Design the left rear leg for a wet blast cabinet that weighs about 1,200 kg full. If the floor is uneven, two legs may carry it all, so allow 6 kN.

Take the cabinet's outer rear corner at floor level as datum. The leg stands on rails 25 high and 50 wide along both sides of the corner, and carries the side and rear walls from 870 up. Between the walls hangs a hopper, whose underside slopes down and inward and is 861 up at 25 in from either wall's outer face. Two 20 mm cable tubes end on it, both 790 up: one comes from the front, 16 in from the side and ending 195 ahead of the corner; the other comes along the rear, 16 ahead of the back and ending 90 in.

A water inlet block, 36 square and 95 high, sits against the inside of the leg's side, its middle 140 ahead of the corner and its foot 110 up. From it a 10 mm tube leaves through the back, 22 in and 165 up. Expect splashes and hose-down. Forty are needed a year.

An open folded angle gives two flat faces to weld to and lets a fitter reach the water block, which a closed tube wouldn't. I use 3 mm stainless 304, laser-cut and folded three times.

The side is 195 mm wide, so the water block lies wholly on it, and the back is 90 mm. Each ends in a 25 mm lip turned inward. The lips stiffen the free edges, and the two cable tubes butt against them. Their tops slope down by 40 mm toward their free edges, to pass under the hopper.

The leg runs from the rail at 25 mm to the wall at 870 mm. Its one hole, 14 mm in the back, passes the 10 mm tube with 2 mm to spare all round.

The flat width is about 318 mm, so 6,000 N on 954 mm² is 6 MPa. Thinner sheet would carry that, but 3 mm matches the walls it is welded to.

The part in OpenSCAD (millimetres):

```openscad
// Left rear leg.

$fn = 96;

WIDTH = 1500;
HALF = WIDTH / 2;
SKIRT_Z = 870;
SHEET = 3;  // walls and legs
SHEET_R = 4;  // inside bend radius
RAIL_H = 25;
LEG_REAR = 90;
LEG_SIDE = 195;
LEG_LIP = 25;
LIP_DROP = 40;
WATER_BLOCK_AT = [-HALF + SHEET, 1360, 110];
GALLERY_X = 19;
WATER_PORT_Z = [22, 55];
RISER_HOLE = 14;

BEND = SHEET_R + SHEET;  // outside bend radius
eps = 0.01;

// The leg's rectangle in plan, moved inward by d, with corners of radius r.
module rounded_plan(d, r) {
    offset(r = r)
        translate([d + r, -LEG_SIDE + d + r])
            square([LEG_REAR - 2 * (d + r), LEG_SIDE - 2 * (d + r)]);
}

// Sheet section: two full walls, each with a lip at its free end.
module leg_section() {
    difference() {
        rounded_plan(0, BEND);
        rounded_plan(SHEET, SHEET_R);
        translate([LEG_LIP, -LEG_SIDE - eps])
            square([LEG_REAR - LEG_LIP + eps, LEG_SIDE - LEG_LIP + eps]);
    }
}

// Waste above a lip: level over the bend, then sloping down to the lip's edge.
module lip_waste() {
    bend_top = SKIRT_Z - LIP_DROP * BEND / LEG_LIP;
    linear_extrude(BEND + eps)
        polygon([
            [-eps, bend_top],
            [BEND, bend_top],
            [LEG_LIP, SKIRT_Z - LIP_DROP],
            [LEG_LIP + eps, SKIRT_Z - LIP_DROP],
            [LEG_LIP + eps, SKIRT_Z + eps],
            [-eps, SKIRT_Z + eps]
        ]);
}

module rear_leg() {
    difference() {
        translate([0, 0, RAIL_H])
            linear_extrude(SKIRT_Z - RAIL_H)
                leg_section();

        // front lip
        translate([0, -LEG_SIDE + BEND, 0])
            rotate([90, 0, 0])
                lip_waste();

        // rear lip
        translate([LEG_REAR + eps, 0, 0])
            rotate([90, 0, -90])
                lip_waste();
    }
}

difference() {
    rear_leg();

    // for the water riser
    translate([SHEET + GALLERY_X, eps, WATER_BLOCK_AT[2] + WATER_PORT_Z[1]])
        rotate([90, 0, 0])
            cylinder(d = RISER_HOLE, h = SHEET + 2 * eps);
}
```
